- Front cover of a delivery robot's base, between its deck and the view of a laser scanner.
- Datum: floor level, middle of the joint with the side skirts.
- The deck's underside is 251 mm up. Outline there: 508 mm wide, 210 mm deep, bow radius 500, corners 150.
- The scanner looks out beneath, and its top is 167 mm up; nothing may hang lower.
- A fan and a loudspeaker, each 60 mm square, sit behind the front wall at 209 mm height, 82 mm either side of the middle, facing 9.5° outward. Air and sound must pass, fingers must not.
- Two lugs under the deck hold the nose. Each takes two 3.5 mm screws at 228 mm height, facing 24° and 34° outward.
- It carries only itself and light fittings, and is wiped with disinfectant.
- Volume: 60 a year.

The piece is a shallow bowl with its closed side down, over the scanner. I form it upside down from 4.5 mm ABS, so the walls lean 1.5° inward toward the slot and lift off the tool without an undercut. Forming thins the sheet by about a third, so the walls end near the 3 mm modelled; a 3 mm sheet would leave only about 2 mm. The closed face lies at 168 mm and has a 9 mm round edge. The open rim stops 0.3 mm under the deck.

Fan and loudspeaker need openings, but one large hole each would need a separate grille. I drill the wall itself: two fields of 81 holes of 4.5 mm, too small for a finger. The rows are 8 mm apart and the holes 9.6 mm, which leaves at least 4.8 mm of plastic between neighbours. Both fields have the same pattern, mirrored, so from outside nobody sees which hides the fan. A router drills them after trimming.

The four lug screws get 3.8 mm holes, a little over their thread.

The model, in CadQuery:

```python
"""Upper nose cover, as it stands in the robot: z = 0 is the floor, the nose points to -x, and the joint with the side skirts lies at x = -195."""

import math
import cadquery as cq

SIDES = (-1, 1)  # the robot's left and right
BASE_HALF = 254
APEX, BOW, CORNER, SEAM = -405, 500, 150, -195
PLATE_T = 5
DECK_TOP = 256
DECK_UNDER = DECK_TOP - PLATE_T
COVER_T = 3
COVER_GAP = 0.3
COVER_DRAFT = 1.5  # upright walls lean so much to leave the forming tool
SLOT_HIGH, SLOT_EDGE = 168, 9  # the laser scanners look out here
VENT_D, VENT_RISE, VENT_STEP, VENT_REACH = 4.5, 8, 9.6, 65
VENT_COUNTS = (15, 14, 13, 13, 13, 13)  # from the top row down; each row starts half a step further in, and a diamond stays blank in the middle
LUG_ANGLE = 29
LUG_Z = 228
LUG_SPREAD = 5
LUG_HOLE = 3.8
AIR_ANGLE, AIR_Z = 9.5, 209
AXLE_X = 215


def sin(degrees):
    return math.sin(math.radians(degrees))


def cos(degrees):
    return math.cos(math.radians(degrees))


def tan(degrees):
    return math.tan(math.radians(degrees))


MIDDLE = APEX + BOW  # the bow's centre
BLEND = math.degrees(math.asin((BASE_HALF - CORNER) / (BOW - CORNER)))  # where the bow runs into the round corner


def holes(place, points, d, depth, above=0):
    """Drills for holes that go down from a place."""
    return cq.Workplane(place).workplane(offset=above).pushPoints(points).circle(d / 2).extrude(-(depth + above))


def nose_plan(inset, back, z):
    """A plan that runs from x = back to a bowed end with two round corners; it faces down."""
    half, bow, corner = BASE_HALF - inset, BOW - inset, CORNER - inset
    corner_x, corner_y = MIDDLE - (BOW - CORNER) * cos(BLEND), BASE_HALF - CORNER
    half_way = (90 + BLEND) / 2
    mid_x, mid_y = corner_x - corner * cos(half_way), corner_y + corner * sin(half_way)
    bow_x, bow_y = MIDDLE - bow * cos(BLEND), bow * sin(BLEND)
    return (
        cq.Workplane(cq.Plane(origin=(0, 0, z), xDir=(1, 0, 0), normal=(0, 0, -1)))
        .moveTo(back, half)
        .lineTo(corner_x, half)
        .threePointArc((mid_x, mid_y), (bow_x, bow_y))
        .threePointArc((MIDDLE - bow, 0), (bow_x, -bow_y))
        .threePointArc((mid_x, -mid_y), (corner_x, -half))
        .lineTo(back, -half)
        .close()
    )


def on_cover(angle, z, inset=0, lean=0):
    """The place on the nose whose face looks angle to the side of straight out, and lean upward."""
    turn = max(-BLEND, min(BLEND, angle))
    out_x, out_y = -cos(angle), sin(angle)
    x = MIDDLE - (BOW - CORNER) * cos(turn) + out_x * (CORNER - inset)
    y = (BOW - CORNER) * sin(turn) + out_y * (CORNER - inset)
    return cq.Plane(origin=(x, y, z), xDir=(-out_y, out_x, 0), normal=(out_x * cos(lean), out_y * cos(lean), sin(lean)))


COVER_HIGH = DECK_UNDER - COVER_GAP


def on_wall(angle, z):
    """On the cover's drafted wall, which leans toward the slot from above."""
    return on_cover(angle, z, (COVER_HIGH - z) * tan(COVER_DRAFT), -COVER_DRAFT)


LUG_SCREWS = [on_wall(s * LUG_ANGLE + k * LUG_SPREAD, LUG_Z) for s in SIDES for k in SIDES]
AIR_AT = [on_wall(s * AIR_ANGLE, AIR_Z) for s in SIDES]
VENTS = [[(s * ((k + row / 2) * VENT_STEP - VENT_REACH), ((len(VENT_COUNTS) - 1) / 2 - row) * VENT_RISE) for row, count in enumerate(VENT_COUNTS)
          for k in range(count)] for s in SIDES]
VENT_DEEP = COVER_T + 7


def upper_form(inset=0, under=0):
    """The storey over the slot; it is formed upside down."""
    return (
        nose_plan(inset - under * tan(COVER_DRAFT), SEAM + 40 - inset, COVER_HIGH + under)
        .extrude(COVER_HIGH - SLOT_HIGH - inset + under, taper=COVER_DRAFT)
        .faces("<Z")
        .edges()
        .fillet(SLOT_EDGE - inset)
    )


def make_upper_nose_cover():
    behind = cq.Workplane("XY", origin=(SEAM, 0, 0)).box(
        AXLE_X - SEAM, 2 * (BASE_HALF + 5), DECK_TOP, centered=(False, True, False)
    )
    nose = upper_form().cut(upper_form(COVER_T, 1)).cut(behind)
    for place, field in zip(AIR_AT, VENTS):
        nose = nose.cut(holes(place, field, VENT_D, VENT_DEEP, 1))
    for place in LUG_SCREWS:
        nose = nose.cut(holes(place, [(0, 0)], LUG_HOLE, COVER_T + 1, 1))
    return nose


result = make_upper_nose_cover()
```
